This is the lowest frame plate of a folding quadcopter. It carries the payload and forms the lower half of the two front arm hinges. Datum: craft centreline, x aft, y to the side, in mm.

- Four pivot posts stand on it at (-61, ±41) and (74, ±40), held by M5 screws from below.
- 8 mm spacers with M3 screws stand at (-94, ±26), (27, -21.5), (49, ±21.5) and, as arm stops, at (-42.8, ±22.7). All must be held sideways.
- Tail posts (M3) at (132, ±22); transmitter, M3 on a 20 mm square about (126, 0).
- Chin guard: two M3 from below at (-98, ±14), into threads on this plate.
- Payload of 80 N on two 20 mm straps at x -18 and 68.
- Front arms, 32 mm wide at the root, point 54° off the nose and rest on this plate out to 41.5 mm from the pivots. At full thrust their tails press down with 127 N each, 29 mm inside the pivots, and their outer ends are relieved.
- Springs press down on this plate with 700 N round each of the four pivots.
- Motor leads need a 26 x 14 mm way at (-59, 0).
- The electronics stack's two front screws have their heads under the plate above; their key passes up through this plate at (-27.25, ±15.25).
- Outdoor use; 1,000 a year.

Thrust relieves this plate's ears and loads it under the arms' tails, so the plate needs little bending strength out at the ears. That allows 2 mm sheet and a 22 mm wide window in each ear. I take aluminium 7075-T6, drilled and routed, then anodised for outdoor use.

The ears stay in outline because they still carry the arms' weight at rest. Further windows between the fixing points save mass and let air and leads through.

Spacers stand in 8.1 mm seats, 1 mm deep, so that the seat and not the screw holds them sideways. The seats of the two arm stops are 0.6 mm deep. The chin guard's holes are 4.2 mm for press nuts, since 2 mm of aluminium is too thin for a good M3 thread. Four slots of 22 x 5 mm take the 20 mm payload straps.

The part in FreeCAD (millimetres):

```python
"""Bottom plate."""

import math
import FreeCAD as App
import Part
from FreeCAD import Vector

M3_CLEAR = 3.2
M5_CLEAR = 5.2
PRESS_NUT_HOLE = 4.2
BOTTOM_T = 2
PLATE_NOSE_X = -105
BOTTOM_TAIL_X = 150
INNER_NOSE_HALF = 31.2
BELLY_HALF = 37
TAIL_HALF = 28
NOSE_POST, TAIL_POST = (-94, 26), (132, 22)
SPACER_D = 8
SPACER_SEAT = 1
LEAD_WINDOW = (-59, 0, 26, 14)
PAYLOAD_SLOTS, PAYLOAD_SLOT = ((-18, 25.5), (68, 25.5)), (22, 5)  # for two 20 mm payload straps
WINDOW_R = 3
BOTTOM_WINDOWS = ((-89, 0, 22, 16), (-78, 21, 18, 14), (-4, 0, 30, 38), (8, 26, 22, 8), (28, 0, 26, 28), (50, 0, 12, 28), (126, 0, 12, 30), (114, 19.5, 16, 9))
FRONT_EAR_WINDOW = (13, 47, 22)
FRONT_PIVOT, FRONT_SWEEP, FRONT_EAR = (-61, 41), 54, 52
REAR_PIVOT = (74, 40)
ROOT_HALF = 16
STOP_S = -25.5
STOP = (STOP_S, -SPACER_D / 2)
TAIL_PLAY = 0.4
STOP_SEAT = SPACER_SEAT - TAIL_PLAY  # a stop spacer's top stands TAIL_PLAY deep in a recess under the plate above
PIVOT_LUG_R = 11
CHIN_SCREW = (-98, 14)
STACK_X = -12
STACK_PITCH = 30.5
VTX_X = 126
VTX_PITCH = 20
HOLDER_SCREWS = [(27, -21.5), (49, -21.5), (49, 21.5)]
SIDES = (-1, 1)


def sin(degrees):
    return math.sin(math.radians(degrees))


def cos(degrees):
    return math.cos(math.radians(degrees))


def xy(s, t=0):
    """The point s along and t across the front right arm."""
    x, y = FRONT_PIVOT
    heading = 180 - FRONT_SWEEP
    return x + s * cos(heading) - t * sin(heading), y + s * sin(heading) + t * cos(heading)


def both(*points):
    """Each point on the left and on the right."""
    return [(x, side * y) for x, y in points for side in SIDES]


def square(x, pitch):
    return both((x - pitch / 2, pitch / 2), (x + pitch / 2, pitch / 2))


STACK_HOLES, VTX_HOLES = square(STACK_X, STACK_PITCH), square(VTX_X, VTX_PITCH)
FRONT_STOPS = both(xy(*STOP))
PLAIN_SPACERS = both(NOSE_POST) + HOLDER_SCREWS


def outline(corners):
    """A polygon through (x, y, corner radius)."""
    points = [Vector(x, y, 0) for x, y, radius in corners]
    arcs = []
    for i, point in enumerate(points):
        radius = corners[i][2]
        back = (points[i - 1] - point).normalize()
        ahead = (points[(i + 1) % len(points)] - point).normalize()
        half_angle = back.getAngle(ahead) / 2
        reach = radius / math.tan(half_angle)
        middle = (back + ahead).normalize() * (radius / math.sin(half_angle) - radius)
        arcs.append((point + back * reach, point + middle, point + ahead * reach))
    edges = []
    for i, arc in enumerate(arcs):
        edges.append(Part.Arc(*arc).toShape())
        edges.append(Part.LineSegment(arc[2], arcs[(i + 1) % len(arcs)][0]).toShape())
    return Part.Face(Part.Wire(edges))


def mirrored(half):
    """The corners of an outline that is symmetric about y = 0."""
    return [*half, *[(x, -y, r) for x, y, r in reversed(half)]]


def ear(reach, half_a, half_b):
    """The corners of a plate's ear over an arm, from its +t root at y = half_a to its -t root at y = half_b."""
    def root(t, y):
        return xy((y - xy(0, t)[1]) / sin(180 - FRONT_SWEEP), t)
    return [(*root(ROOT_HALF, half_a), 5), (*xy(reach, ROOT_HALF), 3), (*xy(reach, -ROOT_HALF), 3), (*root(-ROOT_HALF, half_b), 5)]


def lug(pivot, half_a, half_b):
    """The corners of a plate's lug round the far end of a pivot post, with flanks at 45 degrees."""
    x, peak = pivot[0], pivot[1] + PIVOT_LUG_R / cos(45)
    return [(x - (peak - half_a), half_a, 5), (x, peak, PIVOT_LUG_R), (x + (peak - half_b), half_b, 5)]


def windows(table, ear_window):
    """table: x, y, length and width; ear_window: from, to and width of a window along each front arm."""
    faces = []
    for x, y, length, width in table:
        for cx, cy in both((x, y)) if y else [(x, 0)]:
            a, b = length / 2, width / 2
            faces.append(outline([(cx + i * a, cy + j * b, WINDOW_R) for i, j in ((-1, -1), (1, -1), (1, 1), (-1, 1))]))
    start, end, width = ear_window
    corners = [xy(s, t) for s, t in ((start, -width / 2), (end, -width / 2), (end, width / 2), (start, width / 2))]
    for side in SIDES:
        faces.append(outline([(x, side * y, WINDOW_R) for x, y in corners]))
    return faces


def slot(x, y, length, width):
    r = width / 2
    a = length / 2 - r
    return Part.Face(Part.Wire([
        Part.LineSegment(Vector(x - a, y - r, 0), Vector(x + a, y - r, 0)).toShape(),
        Part.Arc(Vector(x + a, y - r, 0), Vector(x + a + r, y, 0), Vector(x + a, y + r, 0)).toShape(),
        Part.LineSegment(Vector(x + a, y + r, 0), Vector(x - a, y + r, 0)).toShape(),
        Part.Arc(Vector(x - a, y + r, 0), Vector(x - a - r, y, 0), Vector(x - a, y - r, 0)).toShape(),
    ]))


def holes(points, diameter):
    return [Part.makeCylinder(diameter / 2, BOTTOM_T, Vector(x, y, 0)) for x, y in points]


def seats(points, depth):
    return [Part.makeCylinder((SPACER_D + 0.1) / 2, depth, Vector(x, y, BOTTOM_T - depth)) for x, y in points]


half = [(PLATE_NOSE_X, INNER_NOSE_HALF, 3), *ear(FRONT_EAR, INNER_NOSE_HALF, BELLY_HALF), *lug(REAR_PIVOT, BELLY_HALF, TAIL_HALF), (BOTTOM_TAIL_X, TAIL_HALF, 5)]
up = Vector(0, 0, BOTTOM_T)
plate = outline(mirrored(half)).extrude(up)
plate = plate.cut([face.extrude(up) for face in windows([LEAD_WINDOW, *BOTTOM_WINDOWS], FRONT_EAR_WINDOW)])
plate = plate.cut([slot(x, y, *PAYLOAD_SLOT).extrude(up) for x, y in both(*PAYLOAD_SLOTS)])
plate = plate.cut(holes(PLAIN_SPACERS + FRONT_STOPS, M3_CLEAR))
plate = plate.cut(seats(PLAIN_SPACERS, SPACER_SEAT) + seats(FRONT_STOPS, STOP_SEAT))
plate = plate.cut(holes(both(TAIL_POST) + VTX_HOLES, M3_CLEAR))
plate = plate.cut(holes(both(CHIN_SCREW), PRESS_NUT_HOLE))
plate = plate.cut(holes(both(FRONT_PIVOT, REAR_PIVOT) + STACK_HOLES[:2], M5_CLEAR))  # the front stack screws' key passes here

result = plate
Part.show(result)
```
